At the end of a robot's wrist this body tilts about y between two cheeks, which come no nearer than y = −38.5 (radius up to 58) and y = 51 (radius up to 66), and carries the tool drive along x. On the left a reducer seats at y = 34: flange 107, spigot 67 and 6 deep, six M5 on a 96 circle. Behind its spigot, in the same bore, lies a bearing plate, 67 across and 5 thick, with an O-ring round it. On the right it turns on a fixed 40 mm trunnion, through a 40 × 52 × 7 bearing and a 40 × 47 × 4 seal outside it. In front a second reducer seats at x = 98: spigot 66 and 8 deep, six M5 on an 82 circle, with an O-ring behind the spigot that is squeezed to 1.6. Behind that a bearing cartridge, 40 across, reaches from x = 24 to its flange at x = 48 (58 across, four M4 on a 50 circle), with an O-ring round it. A notched pin for zeroing, 5 across and 6 long, is pressed into the front's left side at x = 93.5, z = 0. Tilting torque peaks at 137 N m, and an end buffer can press the front's side with 13 kN. The inside holds grease. 600 a year.

Two crossing bores with a grease room between them call for a cored part, so this is sand-cast in A356 about one core with three prints, then milled.

The body is 84.5 wide, which leaves 2 mm to the right cheek and 3 to the left. Its barrel is 61 in radius, so 7 mm of wall surround the recess for the left reducer's flange.

From the left, the bores step down through 108, 67, 52 and 47. One clamping can therefore bore the reducer and bearing seats in line. A snap ring groove beside the bearing keeps it against its shoulder.

The front grows into a round snout of 108, enough for the second reducer's screws. It widens only beyond x = 68, outside both cheeks' radii. The cartridge's bore and the spigot's seat are bored in line from the front.

The mouths of the 67 bore at y = 34 and of the cartridge's bore at x = 48 have a lead-in of 30°, 1.5 long. A chamfer of only 0.5 at 45°, as on the other seats, can cut the O-rings of the bearing plate and the cartridge as they go in. Of the 6 that the left reducer's spigot is deep, 4.5 still lie in the full bore.

Two plugged M8 ports fill the grease rooms.

CAD program (CadQuery, mm):

```python
"""Tilting body."""

import math
import cadquery as cq

DRAFT = 1.5
SLOPE = math.tan(math.radians(DRAFT))
LEAD = 0.5
FIT_N7 = 0.01
SEAL_LEAD = 1.5
PITCH = {4: 0.7, 5: 0.8}
TILT_R, TILT_Y, SNOUT_R, SNOUT_X = 61, (-36.5, 48), 54, 98
NOTCH_PIN_D = 5
NOTCH_PIN_L = 6
A5_GAUGE_R = 93.5
WAVE5 = {"flange": 107, "pcd": 96, "m": 5, "screws": 6, "spigot": 67, "z": (-6, 10, 36, 38)}
WAVE6 = {"pcd": 82, "m": 5, "screws": 6, "spigot": 66, "z": (-8, 10, 29, 30)}
WAVE5_Y = 34
BEARINGS = {"6808": (40, 52, 7)}
TRUNNION_SEAL = (40, 47, 4)
WRIST_SQUEEZED = 1.6
SNAP52 = {"seat": 52, "groove": 54.3, "t": 1.5}  # flat snap rings for bearings; the groove is 0.1 wider than the ring is thick
CARTRIDGE_Z = (24, 48, 52)
CARTRIDGE_D = 40
CARTRIDGE_FLANGE = 58
CARTRIDGE_PCD = 50
WAYS = {"+X": (1, 0, 0), "+Y": (0, 1, 0), "-Y": (0, -1, 0), "+Z": (0, 0, 1)}


def on(x, y, z, normal="+Z"):
    """A work plane through a point."""
    across = "+Y" if normal == "+X" else "+X"
    return cq.Plane(origin=(x, y, z), xDir=WAYS[across], normal=WAYS[normal])


def polar(r, angle):
    return r * math.cos(math.radians(angle)), r * math.sin(math.radians(angle))


def circle_of(d, count, start=0):
    return [polar(d / 2, start + 360 * k / count) for k in range(count)]


def turned(profile, plane=on(0, 0, 0)):
    """A profile (radius, height) revolved about a plane's normal; a third number rounds the corner."""
    sketch = cq.Workplane(cq.Plane(plane.origin, plane.xDir, plane.yDir * -1)).moveTo(*profile[0])
    for back, p, ahead in zip(profile, profile[1:], profile[2:] + profile[:1]):
        if len(p) < 3:
            sketch = sketch.lineTo(*p)
            continue
        here = cq.Vector(p[0], p[1])
        u = (cq.Vector(back[0], back[1]) - here).normalized()
        v = (cq.Vector(ahead[0], ahead[1]) - here).normalized()
        half = math.acos(u.dot(v)) / 2
        leg = p[2] / math.tan(half)
        start, end = here + u * leg, here + v * leg
        mid = here + (u + v).normalized() * (p[2] / math.sin(half) - p[2])
        sketch = sketch.lineTo(start.x, start.y).threePointArc((mid.x, mid.y), (end.x, end.y))
    return sketch.close().revolve(360, (0, 0), (0, 1))


def disc(plane, d, height):
    return cq.Workplane(plane).circle(d / 2).extrude(height)


def boss(plane, d, height, edge=2):
    """A round cast boss with draft, d across at its top, which lies in the plane."""
    return turned([(0, 0), (d / 2, 0, edge), (d / 2 + height * SLOPE, -height), (0, -height)], plane)


TILT_PORTS = [on(0, -6, TILT_R + 1), on(76, 8, 56)]
A5_NOTCH = on(A5_GAUGE_R, SNOUT_R, 0, "+Y")


def tilt_body():
    right, left = TILT_Y
    tilt = turned([(0, right), (TILT_R - 8, right), (TILT_R - 4.5, right + 4, 6), (TILT_R - 2, 0), (TILT_R - 2, 22, 2),
                   (TILT_R, 25, 2), (TILT_R, left), (0, left)], on(0, 0, 0, "+Y"))
    sections = [
        cq.Workplane("YZ", origin=(x, (y0 + y1) / 2, 0)).ellipse((y1 - y0) / 2, high).val()
        for x, y0, y1, high in ((20, -35, 44, 53), (48, -35.5, 45, 52.5), (68, -37, 47, 52), (81, -43, 50, 52.5),
                                (91, 1 - SNOUT_R, SNOUT_R - 1, SNOUT_R - 0.8))
    ]
    tilt = tilt.union(cq.Workplane(obj=cq.Solid.makeLoft(sections)))
    tilt = tilt.union(turned([(0, 90), (SNOUT_R, 90, 1), (SNOUT_R, SNOUT_X), (0, SNOUT_X)], on(0, 0, 0, "+X")))
    for port, d in zip(TILT_PORTS, (22, 18)):
        tilt = tilt.union(boss(port, d, 10))
    return tilt


def tilt_rooms():
    across = turned([(0, -60), (20, -60), (20, -21), (29, -21, 3), (30, 37), (50, 37, 2), (50, 72), (0, 72)], on(0, 0, 0, "+Y"))
    snout = turned([(0, 0), (17, 0), (17, 51), (27, 51, 2), (27, 120), (0, 120)], on(0, 0, 0, "+X"))
    return [across, snout]


MOUTH_W = SEAL_LEAD * math.tan(math.radians(30))


def drill_point(d):
    return d / 2 / math.tan(math.radians(59))


def flat(plane, d, above=3):
    return disc(plane, d, above)


def seat(plane, steps, fits=()):
    """steps: diameter and depth; fits: the diameters that are held to a fit, H7 or N7"""
    profile, top = [(0, 0)], 0
    for d, depth in steps:
        profile += [(d / 2 + LEAD, -top), (d / 2, -top - LEAD)] if d in fits else [(d / 2, -top)]
        profile.append((d / 2, -depth))
        top = depth
    return turned(profile + [(0, -top)], plane)


def mouth(plane, d):
    """The lead-in of 30 degrees to a bore that an O-ring enters."""
    return turned([(0, 0), (d / 2 + MOUTH_W, 0), (d / 2 - MOUTH_W, -2 * SEAL_LEAD), (0, -2 * SEAL_LEAD)], plane)


def drilled(plane, points, size, depth, d, drill):
    """Holes of one size down to a depth, with the drill's narrower hole under it."""
    hole = turned([(0, 0), (size / 2, 0), (size / 2, -depth), (d / 2, -depth), (d / 2, -drill), (0, -drill - drill_point(d))]).val()
    return cq.Workplane(plane).pushPoints(points).eachpoint(lambda loc: hole.moved(loc), True)


def tapped(plane, points, m, depth, drill=0, pitch=0):
    pitch = pitch or PITCH[m]
    return drilled(plane, points, m, depth, round(m - pitch + 1e-6, 1), drill or depth + 3 * pitch)


def reamed(plane, points, d, depth, chips=0.8):
    """chips: how much deeper the drill goes"""
    return drilled(plane, points, d, depth, round(d - 0.2, 1), depth + chips)


CENTRE = [(0, 0)]


def notch_seat(plane):
    return reamed(plane, CENTRE, NOTCH_PIN_D, NOTCH_PIN_L)


def grease_port(plane, depth):
    return [disc(plane, 16, 3), tapped(plane, CENTRE, 8, 11, depth, 1)]


CARTRIDGE_SCREWS = circle_of(CARTRIDGE_PCD, 4)
WAVE5_BACK = WAVE5_Y + WAVE5["z"][0]
SNOUT_SCREWS = circle_of(WAVE6["pcd"], WAVE6["screws"], 30)
WAVE5_SCREWS = circle_of(WAVE5["pcd"], WAVE5["screws"], 30)
TILT_LEFT, TILT_RIGHT, SNOUT = on(0, TILT_Y[1], 0, "+Y"), on(0, TILT_Y[0], 0, "-Y"), on(SNOUT_X, 0, 0, "+X")
TRUNNION_Y = TILT_Y[0] + TRUNNION_SEAL[2] + 0.5  # the 6808's shoulder, behind the seal
TRUNNION_D = SNAP52["seat"] - FIT_N7
TILT_CUTS = [
    # Left face and A5 seats
    flat(TILT_LEFT, 2 * TILT_R + 2),
    seat(TILT_LEFT, [(WAVE5["flange"] + 1, TILT_Y[1] - WAVE5_Y), (WAVE5["spigot"], TILT_Y[1] - WAVE5_BACK + 5.1),
                     (TRUNNION_D, TILT_Y[1] - TRUNNION_Y), (TRUNNION_SEAL[1], TILT_Y[1] - TILT_Y[0] + 1)],
         (WAVE5["spigot"], TRUNNION_D)),
    # Bearing plate seat
    mouth(on(0, WAVE5_Y, 0, "+Y"), WAVE5["spigot"]),
    # Right face and seal seat
    flat(TILT_RIGHT, 2 * TILT_R - 6),
    seat(TILT_RIGHT, [TRUNNION_SEAL[1:]], (TRUNNION_SEAL[1],)),
    # A5 reducer threads
    tapped(on(0, WAVE5_Y, 0, "+Y"), WAVE5_SCREWS, WAVE5["m"], 11.5),
    # Snout face and A6 seats
    flat(SNOUT, 2 * SNOUT_R + 4),
    seat(SNOUT, [(WAVE6["spigot"], WRIST_SQUEEZED - WAVE6["z"][0]), (CARTRIDGE_FLANGE + 2, SNOUT_X - CARTRIDGE_Z[1]),
                 (CARTRIDGE_D + 0.02, 78)],
         (WAVE6["spigot"], CARTRIDGE_D + 0.02)),
    # Cartridge seat
    mouth(on(CARTRIDGE_Z[1], 0, 0, "+X"), CARTRIDGE_D),
    # A6 reducer threads
    tapped(SNOUT, SNOUT_SCREWS, WAVE6["m"], 10.5),
    # Cartridge threads
    tapped(on(CARTRIDGE_Z[1], 0, 0, "+X"), CARTRIDGE_SCREWS, 4, 9.5),
    # Notch pin hole
    notch_seat(A5_NOTCH),
    # Grease ports
    *[cutter for port in TILT_PORTS for cutter in grease_port(port, 35)],
    # Snap ring groove of the trunnion's bearing
    disc(on(0, TRUNNION_Y + BEARINGS["6808"][2], 0, "+Y"), SNAP52["groove"], round(SNAP52["t"] + 0.1, 1)),
]

tilt = tilt_body()
for cutter in tilt_rooms() + TILT_CUTS:
    tilt = tilt.cut(cutter)

result = tilt
```
